A drone's arm is a 40 mm aluminium tube whose inner end lies in a half-round bed on the frame. This part holds it down. Datum: the tube's axis at its inner end, x outward, z up.
- The bed is 72 mm long and 68 mm wide, and stops 0.25 mm below the axis.
- It has M5 threads, 12.5 mm deep, at x = 14 and 60, y = ±27.
- A 6 mm peg in it, at x = 37, enters a hole in the tube's underside.
- The frame's wall stands across its inner end, at x = -0.6. From the wall two gussets rise above the bed, out to x = 7.4 at y = ±26 to ±32; the part must clear them.
- The rotor, 815 mm out from the tube's end, lifts with up to 200 N. That levers the tube up against this part near x = 60 with about 3.5 kN.
- A deck plate lies at z = 28.
- The tube must not creep or turn after hours of vibration, and must come out for repair.
- Outdoors, with pesticide. Four a drone, 16,000 a year.

The load sits at one end: 3.5 kN near the outer pair of screws, or about 1.75 kN on each M5, which a tightened M5 carries well. So the outer end is made the stronger. The half shell is 3 mm thick along most of its length and swells to 5.5 mm in a band over the last 5 mm, where the tube pries hardest. The band's top, at z = 25.5, still clears the deck.

The cap stops 0.25 mm above the axis. With the bed that leaves a gap of 0.5 mm, so the screws squeeze the tube and the flanges never meet first.

At 16,000 a year I die-cast it in A380. Bore and screw holes come out of the die with no machining, and paint keeps the spray off. Bosses 9 mm high let 20 mm screws reach about 11 mm into the bed.

CAD program (CadQuery, mm):

```python
"""Arm cap."""

import math
import cadquery as cq


def tan(angle):
    return math.tan(math.radians(angle))


ARM_D = 40
SPLIT = 0.25  # each half of a clamp stops this far short of the tube's axis
SADDLE = 72
SADDLE_HALF = 34
CAP_SCREWS = [(14, 27), (60, 27), (60, -27), (14, -27)]
CAP_TOP = 9


def outline(length, width, r):
    """A sketch of the rectangle, its corners rounded."""
    return cq.Sketch().rect(length, width).vertices().fillet(r)


def slab(x0, x1, half_width, z0, z1, draft, r):
    """The rounded rectangle from z0 to z1, narrowing by the draft."""
    length, width = x1 - x0, 2 * half_width
    by = 2 * (z1 - z0) * tan(draft)
    foot = outline(length, width, r)
    top = outline(length - by, width - by, r).moved(cq.Location((0, 0, z1 - z0)))
    return (
        cq.Workplane("XY", origin=((x0 + x1) / 2, 0, z0))
        .placeSketch(foot, top)
        .loft(ruled=True)
    )


def rod(d, x0, x1):
    return cq.Workplane("YZ", origin=(x0, 0, 0)).circle(d / 2).extrude(x1 - x0)


def half_pipe(d, x0, x1):
    block = (
        cq.Workplane("XY", origin=((x0 + x1) / 2, 0, SPLIT))
        .rect(x1 - x0, 2 * d)
        .extrude(d * 0.6 - SPLIT, taper=1.5)
    )
    return rod(d, x0 - 1, x1 + 1).intersect(block)


cap = half_pipe(ARM_D + 6, 1, SADDLE - 2).union(half_pipe(ARM_D + 11, SADDLE - 5, SADDLE))
cap = cap.union(slab(CAP_SCREWS[0][0] - 5.7, SADDLE - 3, SADDLE_HALF - 1, SPLIT, 3.5, 3, 4))
for x, y in CAP_SCREWS[:2]:
    cap = cap.union(slab(x - 5.5, x + 5.5, y + 5.5, 1, CAP_TOP, 3, 4.5))

screw_hole = cq.Solid.makeCone(5.4 / 2, 5.4 / 2 + 10 * tan(1.5), 10)
screw_holes = cq.Workplane("XY").pushPoints(CAP_SCREWS).eachpoint(lambda loc: screw_hole.moved(loc))

result = cap.cut(rod(ARM_D, 0, SADDLE + 1)).cut(screw_holes)
```
